To change a pump plunger, the user pushes a sprung ring back with the fingers. Please design that ring. It slides on a ground pin of 7.47 mm. Distances count forward from the piston face behind it.

Three hardened 2.5 mm balls sit in the pin at 12.95 mm. Latched, the ring must hold their centres 2.8 mm from the axis and press them inward with no play; its rear end is then at 2.5 mm. Pushed back against the piston face, it must let the centres move out to 3.35 mm. A clip at 16.7 mm limits it in front, and 0.7 mm of forward travel must stay free for wear. The spring is 13 mm outside, of 0.9 mm wire. It starts at the piston face, is 10 mm long when latched, and pushes forward with 10 N. The parts are greased. 1,500 a year.

A plain step over the balls would leave play, so the inside is a cone of 15° to the axis, opening forward. The spring drives it over the balls and multiplies 10 N to about 37 N inward, friction aside. Wear lets the ring creep forward, by up to 0.7 mm, and stay tight.

The balls would dent soft steel, so it is turned from 420, hardened and ground inside. The bore is 7.52 mm and guides on the pin for 8.9 mm before the cone starts. The cone's mouth is 9.8 mm, wide enough to free the balls when the ring is pushed back 2.5 mm.

The length is 13.5 mm, which puts the latched front face at 16 mm, 0.7 mm short of the clip. A 10.2 mm hub, 7.5 mm long, carries the spring, and the 16 mm rim ahead of it gives the spring a seat and the fingers a grip. A 0.5 mm radius at the hub's root avoids a sharp corner that could crack in the quench.

The part in CadQuery (millimetres):

```python
"""Release collar, drawn along X from its own rear end, which is 2.5 from the piston face when latched.

ROD_END, SPHERE_AT, LATCH_AT and COLLAR_AT count from the piston's rear end, 90 behind that face.
"""

import math
import cadquery as cq

EDGE = 0.3  # broken edge
LEAD_IN = 0.5  # chamfer on the rim's front edge
ROD_END = 90
NOSE_D = 7.5
SPHERE_D = 4
SPHERE_AT = 101.3
LATCH_D = 2.5
LATCH_R = 2.8
LATCH_AT = SPHERE_AT + math.sqrt(((SPHERE_D + LATCH_D) / 2) ** 2 - LATCH_R**2)  # where the balls touch the plunger's spherical end, which they hold
WEDGE_ANGLE = 15
COLLAR_TRAVEL, COLLAR_D, COLLAR_HUB_D, COLLAR_L, COLLAR_SEAT, COLLAR_BORE = 2.5, 16, 10.2, 13.5, 7.5, NOSE_D + 0.02
COLLAR_AT = ROD_END + COLLAR_TRAVEL

WEDGE = math.radians(WEDGE_ANGLE)
COLLAR_LAND = LATCH_AT - COLLAR_AT - LATCH_D / 2 / math.sin(WEDGE) + (COLLAR_BORE / 2 - LATCH_R) / math.tan(WEDGE)  # from here the cone opens, touching the balls
COLLAR_MOUTH = COLLAR_BORE + 2 * (COLLAR_L - COLLAR_LAND) * math.tan(WEDGE)
ROOT_R = 0.5  # no sharp corner to crack in the quench

collar = (
    cq.Workplane("XY")
    # the spring lies round the hub
    .moveTo(0, COLLAR_HUB_D / 2 - EDGE)
    .lineTo(EDGE, COLLAR_HUB_D / 2)
    .lineTo(COLLAR_SEAT - ROOT_R, COLLAR_HUB_D / 2)
    .tangentArcPoint((ROOT_R, ROOT_R), relative=True)
    .lineTo(COLLAR_SEAT, COLLAR_D / 2 - EDGE)
    .lineTo(COLLAR_SEAT + EDGE, COLLAR_D / 2)
    .lineTo(COLLAR_L - LEAD_IN, COLLAR_D / 2)
    .lineTo(COLLAR_L, COLLAR_D / 2 - LEAD_IN)
    # pushed back, the cone's wide end frees the balls
    .lineTo(COLLAR_L, COLLAR_MOUTH / 2)
    .lineTo(COLLAR_LAND, COLLAR_BORE / 2)
    .lineTo(EDGE, COLLAR_BORE / 2)
    .lineTo(0, COLLAR_BORE / 2 + EDGE)
    .close()
    .revolve(360, (0, 0, 0), (1, 0, 0))
)

result = collar
```
